Wherever a cable bundle in the robot changes from lying still to flexing, it must be tied to something firm. Please design one support for all seven places in the arm, which makes 21,000 a year.

Each place is a flat face with two M4 threads 42 mm apart; take the midpoint between them as the datum. The bundle, up to 15 mm across, runs over the datum along the line of the threads. Cable ties about 5 mm wide will hold the bundle. Button-head screws, 7.6 across, go in from above. In the base two supports stand side by side, their centre lines 16 apart, and mustn't touch. The bundle tugs at its tie with every swing, in a greasy place, and no edge may cut the ties.

A small bridge does this: a tie passes under it and round the bundle. It is a strip of 1.5 mm DC01 steel, cut by laser and bent four times. It is then tumbled, so that its edges don't cut the ties, and zinc plated.

The strip is 12 wide. At 16 between centre lines, two neighbours stay 4 apart. The bridge is 24 wide outside and leaves 8 clear beneath, enough to thread a tie with the support already screwed down.

The feet run out to 27 from the middle, with 4.5 holes at 21. That leaves 3.75 of metal round each hole, at the end and at both sides. The bend ends 13.5 from the middle, so a 7.6 screw head, which reaches in to 17.2, sits on flat metal. All inside bends have the same radius of 1.5, so one tool makes them. The piece is symmetrical and can't be fitted the wrong way round.

The part in build123d (millimetres):

```python
"""Cable support."""

from build123d import *

CLEAR = {3: 3.4, 4: 4.5, 5: 5.5, 6: 6.6, 8: 9, 10: 11, 16: 18}


def spot(axis, level, at=(0, 0)):
    """The point at that level along an axis; at gives its other two coordinates, in the order x, y, z."""
    place = list(at)
    place.insert("XYZ".index(axis[-1]), level)
    return Vector(*place)


def way(side):
    return spot(side, -1 if side[0] == "-" else 1)


def facing(side, level, at=(0, 0), spin=0):
    """The place of a round piece whose own z points to that side."""
    return Plane(spot(side, level, at), x_dir=(0, 1, 0) if side[-1] == "X" else (1, 0, 0), z_dir=way(side)).location * Rot(0, 0, spin)


def rod(d, axis, a, b, at=(0, 0), d_end=None):
    plane = Plane(facing(("+" if b > a else "-") + axis[-1], a, at))
    return Solid.make_cone(d / 2, d_end / 2, abs(b - a), plane) if d_end else Solid.make_cylinder(d / 2, abs(b - a), plane)


def outline(points, r=0):
    face = Face(Wire.make_polygon(points))
    return face.fillet_2d(r, face.vertices()) if r else face


SUPPORT_HOLES = 21
SUPPORT_HIGH = 8
SUPPORT_T, SUPPORT_WIDTH, SUPPORT_BRIDGE, SUPPORT_END = 1.5, 12, 12, 27  # a bridge for cable ties

t, top = SUPPORT_T, SUPPORT_HIGH + SUPPORT_T
half = [(SUPPORT_BRIDGE, top), (SUPPORT_BRIDGE, t), (SUPPORT_END, t), (SUPPORT_END, 0), (SUPPORT_BRIDGE - t, 0), (SUPPORT_BRIDGE - t, SUPPORT_HIGH)]
with BuildPart() as support:
    with BuildSketch(Plane.XZ) as side:
        add(outline(half + [(-x, z) for x, z in half[::-1]]))
        fillet([v for v in side.vertices() if (round(abs(v.X), 2), round(v.Y, 2)) in (half[0], half[4])], 2 * t)
        fillet([v for v in side.vertices() if (round(abs(v.X), 2), round(v.Y, 2)) in (half[1], half[5])], t)
    extrude(amount=SUPPORT_WIDTH / 2, both=True)
    add([rod(CLEAR[4], "Z", 0, t, (s * SUPPORT_HOLES, 0)) for s in (-1, 1)], mode=Mode.SUBTRACT)

result = support.part
```
